Between a calibration screw and the hot steel strip it bends, we need a small insulator. The strip heats the thermal trip of a 125 A breaker pole. Current that leaked into the screw would bypass part of the strip, and heat lost there would upset the trip.

All positions are from the strip's rear face, on the screw's axis. The strip is 1 mm thick and has a 2.2 mm hole there; the trip blade lies against its front and mustn't be pushed. The steel bracket that holds the M3 screw starts 1.1 mm behind. The screw presses with up to about 80 N, where the strip yields.

The insulator is put in before the bracket is brazed on, with the joint only 8.7 mm away. After that nobody can reach it, so it must not fall out when the screw is backed off. Quantity: 6,000 a year.

Brazing heat 8.7 mm away rules out plastic, and the load is small enough for a ceramic. Steatite insulates, and a button with one step can be pressed from powder and fired.

The head is 4 mm across and 1 mm thick, which leaves 0.1 mm to the bracket. It bears on the strip round the hole, over about 8.8 mm², so 80 N gives 9 MPa. The screw's flat tip, 2 mm across, presses over the hole, so the head bends too. Reckoned as a plain disc 1 mm thick, carried on a ring 3.1 mm across, it sees about 56 MPa; steatite bears some 120 MPa in bending.

A 2 mm spigot centres it in the 2.2 mm hole. The spigot is 0.8 mm long in a strip of 1 mm, so it stays 0.2 mm short of the trip blade and the head takes all the force.

The same sizes keep the button in place. With the screw backed off it can move only 0.1 mm, plus any bend that the strip has kept, before it meets the bracket. The spigot is still in its hole then, as long as that bend is under 0.7 mm at the screw, and the head is too large for the M3 thread.

The part in FreeCAD (millimetres):

```python
"""Main thrust button. Lies between the heater and the setting screw's tip, and keeps current and heat out of the screw. Z = 0 is the spigot's free end; the strip's rear face lies at Z = 0.8, and Z points toward the screw."""

import FreeCAD as App
import Part
from FreeCAD import Vector

BUTTON_SPIGOT = (2, 0.8)
BUTTON_HEAD = (4, 1)


def stepped(*steps):
    """Fuses round steps of a diameter and a length each, from Z = 0 up."""
    z = 0
    cylinders = []
    for diameter, length in steps:
        cylinders.append(Part.makeCylinder(diameter / 2, length, Vector(0, 0, z)))
        z += length
    return cylinders[0].multiFuse(cylinders[1:]).removeSplitter()


button = stepped(BUTTON_SPIGOT, BUTTON_HEAD)

result = button
Part.show(result)
```
